Cover the screws at a robot's wrist coupling. They sit in an open groove round a 75 mm aluminium flange: walls at z = 1.7 and z = 7.4 from the coupling's seam, floor 50 mm in diameter. In it are ten M3 hexagon heads on a 63 mm circle, whose corners reach out to 69.4 mm. With their washers they stand 2.5 mm high on the wall at z = 1.7, 30° apart but for two gaps of 60°.

Your part has to keep dust and splashes out to IP54, and oily hands won't spare it. A technician must be able to take it off without dismantling the arm, reach the screws with a spanner, and put it back. Nothing turns here. 3,000 a year.

Only something that stretches can get over the flange in one piece, and a closed ring has no joint to leak. So it is a moulded ring of NBR, which stands oil.

The bore is 69.5 mm, just outside the screw heads, which keep it from sinking into the groove on their side. Toward the other wall, and in the two 60° gaps between the heads, only the squeeze holds it: a hard thumb can push it in there, and it must then be hooked out again. To pass the 75 mm flange it stretches by 8 %, easy by hand. It is 6.3 mm wide in a groove of 5.7, so each wall squeezes it by 0.3 mm; that seals both sides and holds it in place. The outside is 75.5 mm, a quarter of a millimetre proud, enough for a fingertip to find the edge. The plain rectangular section needs no particular way round.

The part in build123d (millimetres):

```python
"""Forearm ring."""

from functools import cache
from math import cos, radians, sin
from build123d import *

MODULE_SIZES = dict(  # (large, small)
    body_d=(117, 76),
    port_d=(116, 75),
    port=(70.5, 46),  # seam of the side port
    seam=(-65.35, -47),  # seam of the output
    mouth=(-58.3, -39.6),  # the housing's end at the output; with the slide ring pushed against it, a spanner 4 thick reaches the screws
    blend=(6, 5),
    rim=(41, 25),  # the slanted rim, where it crosses the axis
    slant=(17.5, 20),
    top=(70, 56),
    crown=(2.5, 1.2),
    cap_edge=(7, 8),
    cap_wall=(2.2, 1.8),
    wall=(3, 2.4),
    # keyhole coupling
    lip=(1.1, 1.7),
    spigot_d=(112, 72),
    spigot=(5, 4.5),
    coupling_pcd=(100, 63),
    screw=(4, 3),
    coupling_screw=(16, 12),
    washer=(0.8, 0.5),
    keyhole_d=(8.5, 6.7),
    twist=(7, 9),
    window_d=(26, 18),
    window_w=(19, 13),
    window_top=(42, 26),
    slide_ring_d=(113, 72.4),
    flat_ring_bore=(112.1, 71.7),
    # hat-type strain wave gear, sizes 25 and 14
    gear_d=(110, 70),
    gear_pcd=(102, 64),
    gear_angles=(range(15, 360, 30), range(0, 360, 45)),
    gear_screw=(35, 25),
    gear_seat=(-28, -20),
    gear_face=(-50, -36.5),
    hat_brim=(3.3, 2.4),
    hat_bore=(88, 48),
    race_d=(91, 56),
    spline_d=(85, 50),
    spline_face=(-62, -43.5),
    spline_pcd=(77, 44),
    spline_screws=(16, 8),
    pilot_d=(68, 38),
    cam_d=(61.3, 34.8),
    cam_w=(11, 6.5),
    cam_pcd=(23.5, 15.2),
    cam_screw=(3, 2),
    sleeve=((31, 35), (19.6, 22)),  # the wave generator's: bore, seal track
    sleeve_seal_d=(42, 28),
    # frameless motor, its shaft and bearings (bore, outside, width)
    stator_d=(85, 50),
    stator_bore=(54, 30.6),
    stack=((-15, 8), (-7, 7)),
    winding=(7, 4.4),
    front_bearing=((30, 42, 7), (20, 27, 4)),
    retaining_ring=((43.5, 0.9, 0.8, 2.2), (27.95, 0.6, 0.53, 1.5)),  # groove and its width, the ring's thickness and wall
    rear_bearing=((25, 37, 7), (17, 26, 5)),
    seal_d=(37, 26),
    carrier_d=(92, 54),
    carrier=(4.5, 3.5),
    carrier_flange=(2, 1.5),
    shaft_bore=(17, 10.5),
    tail_d=(22, 14),
    axle_d=(15.875, 9.525),  # 5/8 and 3/8 inch tube
    axle_bore=(13.4, 7.4),
    axle_bearing=((15, 21, 4), (9, 14, 4.5)),
    grommet=((3.7, 7, 12), (2.1, 5, 7)),  # bore, square neck, height
    tie_drop=(4.5, 2.8),  # from the output's face to the tie on the wire bush
    deck=(19.5, 15.5),  # top of the motor's barrel
    # The brake star's clutch runs dry. At a friction of 0.3 to 0.35 it slips at 205 to 240 and 38 to 45 N m at the joint,
    # between the drives' peak and the gears' momentary limit of 284 and 54
    star_hub_d=(29, 21),
    star_arm=((10, 9.5, 0.4, 15), (6, 6, 0.15, 8)),  # radius and width of its root, bulge of its flanks, blend into the hub
    clutch_d=(35.6, 26.2),
    friction_washer=(0.76, 0.61),
    keyway=(1, 0.8),  # depth
    disc_spring=((22.4, 34.6, 0.5), (14.3, 25.7, 0.4)),  # bore, outside, thickness
    disc_springs=(2, 1),  # nested
    disc_spring_free=(1.2, 0.9),
    disc_spring_load=(118, 63),  # N each, fitted on the flat top of their curve, where the stack's tolerance hardly tells
    circlip=((21, 1.2, 2.8, 4.2), (13.4, 1, 2.1, 3.5)),  # DIN 471: groove, thickness, back, lugs
    # under the cap, with angles from the side port
    post_r=(50, 30.5),
    posts=((45, 135, 225, 315), (60, 180, 300)),
    ribs=((60, 75, 90, 105, 120, 195, 240, 255, 270, 285, 300), (90, 225, 270)),
    brake_r=(48, 28.5),
    brake_angle=(152, 112.5),
    lead_angle=(-12, 152),
    lead_w=(9.525, 6.35),
    board_d=(108, 68.8),
    board_w=(80, 80),
    hub_d=(34, 25),
    disc_d=(45, 36),
    disc_lines=(1280, 1000),  # both at the read head's pitch of 0.1
    magnet_hub_d=(22, 15),
    cover_keyhole=((14, 9.6), (9, 6.2)),  # diameter, and how far off the axis
    head_angle=(180, 240),
    reader_angle=(220, 30),
    cap_standoff=(12, 6),
    pad=((4, -30, 26, 16), (-20.8, 0.8, 9, 16)),  # x, y, length and width of the power stage
    sockets=({
        "axle power": (35, 12.5, 0), "axle bus": (42, 24, 90), "port power": (41, -21, 180), "port bus": (45, 15.5, 90),
        "motor": (33.5, 0, 90), "brake": (-47, 7, 90), "encoder": (-42, -7, 90), "reader": (-43.5, -17, 90), "wrist power": (33.5, 23.5, 180)}, {
        "axle power": (2.2, 25.6, -7), "axle bus": (3.8, -27, 8), "port power": (20.5, -14.5, 145), "port bus": (25, 11.5, 0),
        "motor": (-18, 13.8, 52), "brake": (-29, 7.5, 75), "encoder": (-25.5, -16, 122), "reader": (19.5, 17.8, 0)}),
    rated=(108, 11),
    peak=(150, 28),
)
RING_SQUEEZE = 0.3  # on each side of the forearm ring
PILOT = 1.5
WIRE_BUSH_WALL, WIRE_BUSH_L, WIRE_BUSH_SEAT = 2, 2, 0.8
TIE_W = 2.5
TIE_BARB = 0.8
WAVE_GAP = 0.6  # for the bearings' wave spring, which is drawn flat
DISH = 0.17  # what is left of a fitted disc spring's cone
STAR_T = 1.52
STAR_GAP = 0.6
PLUNGER_D = 2
PIN_HEAD_T = 2.5
BRAKE_STROKE = 3
SINK_T, SPACER, BOARD_T, STANDOFF, COVER_T = 2.28, 3, 1.6, 13, 1.52
DISC_T = 0.6
MAGNET_T = 2.5
READER = (7, 14, 4.4)  # output encoder's head


class Size:
    """One column of the table, and the levels that follow from it."""

    def __init__(self, name, column):
        self.name = name
        vars(self).update({key: pair[column] for key, pair in MODULE_SIZES.items()})
        self.r = self.body_d / 2
        self.port_face = self.port - self.spigot
        self.head_face = self.seam + self.lip
        self.gap = self.mouth - self.head_face
        self.coupling_thread = self.coupling_screw - self.washer - self.lip - self.spigot + 1.2
        self.plate_seat = self.gear_seat + self.carrier_flange
        self.gear_thread = self.gear_screw - (self.plate_seat - self.gear_face) + 1.2
        self.cam_z = self.spline_face + PILOT + 1
        self.nose = self.cam_z + self.cam_w - 1
        self.front_z = self.gear_seat + 0.5
        self.rear_z = self.stack[1] + 1.5
        self.rear_top = self.rear_z + self.rear_bearing[2]
        self.front_top = self.front_z + self.front_bearing[2]
        self.ring_groove = (self.retaining_ring[0], self.front_top - 0.05, self.front_top - 0.05 + self.retaining_ring[1])  # diameter, from, to
        self.pilot_top = self.spline_face + PILOT
        self.axle_z = self.seam - self.spigot + 1.4
        self.star_z = self.deck + PIN_HEAD_T + STAR_GAP
        self.star_r = self.brake_r - PLUNGER_D / 2 - 0.8
        self.shoulder = self.star_z - self.friction_washer
        self.spring_z = self.star_z + STAR_T + self.friction_washer
        self.clip_z = self.spring_z + self.disc_springs * self.disc_spring[2] + DISH
        self.clip_groove = (self.circlip[0], self.clip_z - 0.1, self.clip_z + self.circlip[1])  # diameter, from, to
        self.sink_z = self.deck + PIN_HEAD_T + BRAKE_STROKE
        self.sink_top = self.sink_z + SINK_T
        self.lead_slot = (self.stator_d / 2 + 1, 5, self.stack[1] - 0.5)  # radius of its middle, length, floor
        self.lead_nose = self.stator_d / 2 - 0.4
        self.board_z = self.sink_top + SPACER
        self.board_top = self.board_z + BOARD_T
        self.disc_z = self.sink_top + 10
        self.disc_top = self.disc_z + DISC_T
        self.axle_bearing_z = self.disc_top - self.axle_bearing[2]
        self.shaft_end = self.axle_bearing_z - 1
        self.set_screw_z = self.shaft_end - 2.1
        self.keyway_floor = self.tail_d / 2 - self.keyway
        self.disc_pcd = self.hub_d - 4.5
        self.disc_bore = self.axle_bearing[1] + 2
        self.head_r = self.disc_d / 2 + 5
        self.cover_z = self.board_top + STANDOFF
        self.magnet_screw_z = self.disc_top + 1.8
        self.magnet_z = self.disc_top + 3
        self.magnet_d = self.tail_d + 6
        self.reader_r = self.magnet_d / 2 + 0.5 + READER[0] / 2
        self.axle_top = self.magnet_z + MAGNET_T
        self.cap_floor = self.cover_z + COVER_T + self.cap_standoff
        self.wire_r = self.board_d / 2 - 3
        self.grip_z = self.cover_z + self.grommet[2] - TIE_BARB - TIE_W / 2
        self.barb_z = WIRE_BUSH_L - WIRE_BUSH_SEAT - self.tie_drop - TIE_W / 2 - 0.2
        self.lug_faces = (self.axle_bore / 2 + 0.1, self.axle_bore / 2 + WIRE_BUSH_WALL - 0.25)  # from the axis
        self.rim_plane = Plane(origin=(0, 0, self.rim), x_dir=(cos(radians(self.slant)), 0, sin(radians(self.slant))),
                               z_dir=(-sin(radians(self.slant)), 0, cos(radians(self.slant))))
        self.port_plane = Plane(origin=(self.port, 0, 0), x_dir=(0, 0, 1), z_dir=(1, 0, 0))
        # machined bores from the output end (diameter, up to z): slide ring, gear, the bearing plate's pilot, stator, rear bearing
        self.bores = [(self.slide_ring_d + 0.2, self.mouth + 7.2), (self.gear_d, self.plate_seat),
                      (self.carrier_d, self.gear_seat + self.carrier + 0.3), (self.stator_d, self.stack[1]),
                      (self.rear_bearing[1], self.rear_top + WAVE_GAP)]
        self.bore_mouths = [self.mouth, *[z for _, z in self.bores[:3]], self.rear_z - 0.5]


SMALL = Size("Small", 1)


def section(outside, inside=(), rounds=0):
    """Half section about z, from the outside and the bore as (diameter, z), both with z rising."""
    back = list(inside)[::-1] or [(0, outside[-1][1]), (0, outside[0][1])]
    with BuildSketch(Plane.XZ) as half:
        Polygon(*[(d / 2, z) for d, z in [*outside, *back]], align=None)
        if rounds:
            fillet(half.vertices().filter_by(lambda v: v.X > 0), rounds)
    return half.sketch


def turned(outside, inside=()):
    with BuildPart() as piece:
        revolve(section(outside, inside), Axis.Z)
    return piece.part


def ring(bore, d, z0, z1):
    return turned([(d, z0), (d, z1)], [(bore, z0), (bore, z1)])


@cache
def make_forearm_ring():
    """Covers the screws that hold wrist 1, squeezed between the walls of their groove."""
    return ring(SMALL.coupling_pcd + 6.5, SMALL.port_d + 0.5, SMALL.lip - RING_SQUEEZE, SMALL.lip + SMALL.gap + RING_SQUEEZE)


result = make_forearm_ring()
```
